At the discharge end of a belt conveyor, this side wall holds the drive shaft's bearing shelf and tensioning screw. Lengths run from the mouth's front edge, heights from the shop floor. The 30 mm shaft crosses the wall at height 771.5, moves between 90.5 and 140.5 mm, and must go in from the front with its sprockets on. The tensioning screw's lug stands at 236 to 248 mm, height 737, and takes 3.2 kN in a jam that loads both chains alike, 25 mm outside the wall. Behind this lug, which is 38 mm high, a chain track of 20 × 5 mm S355 bar is welded edge-on along the wall's inside, at height 732. A front closing plate has M8 bolts at 39 mm, heights 704 and 809, and shifts 25 mm either way. The top is at 839; a riser stands 30 mm inside the wall, with the chain to be covered between. From 403 mm the casing curves down through 60° about a centre at height 562, between radii 175 and 277. Chips drop between 0 and 275 mm into a bin 600 mm high. 300 a year.

The lug's offset puts 3.2 kN × 25 mm = 80 N·m into the wall. The 3 mm sheet alone would yield: over the lug's 38 mm height, with half the moment going each way, it would see 40 N·m / 57 mm³ = 700 MPa. The track bar behind the lug has 5 × 20² / 6 = 333 mm³ and takes the whole 80 N·m at 240 MPa, so it must be welded to the wall there before the screw is loaded. The sheet hands the load over to the bar, so I choose S355 for the sheet too, at 3 mm. Laser cutting makes the curved outline and all slots in one go, and the brake adds a single fold.

The shaft slot is 40 mm high and open to the front, so the assembled shaft slides straight in. It ends at 160.5 mm, which leaves 5 mm round the shaft at its rearmost place. The closing plate's bolts get slots of 58 × 9 mm for their 25 mm shift each way.

The top folds inward by 30 mm to meet the riser and cover the chain. The fold stops 3 mm before the curve, with a bend relief, since a brake can't carry it round.

In front the wall reaches down to 683 mm, which guides falling chips and still clears the bin by 83 mm.

CAD program (OpenSCAD, mm):

```openscad
// Head wall far. The origin is the curve's centre, on the wall's outer face:
// 403 mm from the mouth's front edge and 562 mm above the floor.

$fn = 360;

WALL = 3;
M8 = 8;
WIDTH = 254;
DEPTH = 102;
INCLINE = 60;
HEAD_FLOOR = 737;
CURVE_R = 175;  // inside radius of the neck, the curve behind the mouth
NECK_X = 403;
OPENING = 182;  // clear width between the two sides' risers
LIP_ANGLE = 25;
LIP_X = 275;
MOUTH_Z = 683;
SHAFT_SLOT = 40;
PITCH = 31.75;
DISCHARGE_Z = 813;
HEAD_X = 130.5;
TEETH = 8;
LET_OFF = 10;
SLOT_PLAY = 1;
CHEEK_BOLT_X = 39;
CHEEK_BOLT_Z = [809, 704];
CHEEK_SHIFT = 25;
HALF = WIDTH / 2;
INSIDE = HALF - WALL;
RISER_Y = OPENING / 2 + WALL;
SHOULDER_W = INSIDE - RISER_Y;
OUTER_R = CURVE_R + DEPTH;
HEAD_TOP = HEAD_FLOOR + DEPTH;
NECK = [NECK_X, HEAD_FLOOR - CURVE_R];
LIP_L = (NECK_X - CURVE_R * sin(LIP_ANGLE) - LIP_X) / cos(LIP_ANGLE);
PITCH_R = PITCH / 2 / sin(180 / TEETH);
HEAD = [HEAD_X, round((DISCHARGE_Z - PITCH_R) * 10) / 10];
CHEEK_SLOT = [2 * CHEEK_SHIFT + M8, M8 + SLOT_PLAY];
SEAM = 90 - INCLINE;  // heading from the neck's centre to its lower end
eps = 0.01;

function toward(point, heading, length) =
    point + length * [cos(heading), sin(heading)];

// Points on an arc, from one heading to another.
function arc(centre, r, from, to) =
    let (n = ceil($fn * abs(to - from) / 360))
    [for (i = [0 : n]) toward(centre, from + (to - from) * i / n, r)];

// A slot along x, centred on the origin.
module slot(length, width) {
    hull()
        for (side = [-1, 1])
            translate([side * (length - width) / 2, 0])
                circle(d = width);
}

// The wall's flat face, in the machine's x and z.
module wall_profile() {
    fold = HEAD_TOP - 2 * WALL;
    lip = toward(NECK, 90 + LIP_ANGLE, CURVE_R);
    difference() {
        polygon(concat(
            [
                toward(lip, LIP_ANGLE, -LIP_L),
                [LIP_X, MOUTH_Z],
                [0, MOUTH_Z],
                [0, fold],
                [NECK_X - WALL, fold],
                [NECK_X - WALL, fold - WALL / 2],  // bend relief
                [NECK_X, fold - WALL / 2]
            ],
            arc(NECK, OUTER_R, 90, SEAM),
            arc(NECK, CURVE_R, SEAM, 90 + LIP_ANGLE)
        ));
        translate([0, HEAD[1]])
            slot(2 * (HEAD_X + LET_OFF) + SHAFT_SLOT, SHAFT_SLOT);
        for (z = CHEEK_BOLT_Z)
            translate([CHEEK_BOLT_X, z])
                slot(CHEEK_SLOT[0], CHEEK_SLOT[1]);
    }
}

// The top edge of a far wall, folded inward over the chain.
module shoulder_section(top) {
    fold = top - 2 * WALL;
    bend = [-2 * WALL, fold];
    end = -SHOULDER_W - WALL;
    polygon(concat(
        [[0, fold - eps]],
        arc(bend, 2 * WALL, 0, 90),
        [[end, top], [end, top - WALL]],
        arc(bend, WALL, 90, 0),
        [[-WALL, fold - eps]]
    ));
}

module head_wall_far() {
    union() {
        rotate([90, 0, 0])
            linear_extrude(height = WALL)
                translate(-NECK)
                    wall_profile();
        translate([-NECK_X, 0, 0])
            rotate([90, 0, 90])
                linear_extrude(height = NECK_X - WALL)
                    shoulder_section(OUTER_R);
    }
}

head_wall_far();
```
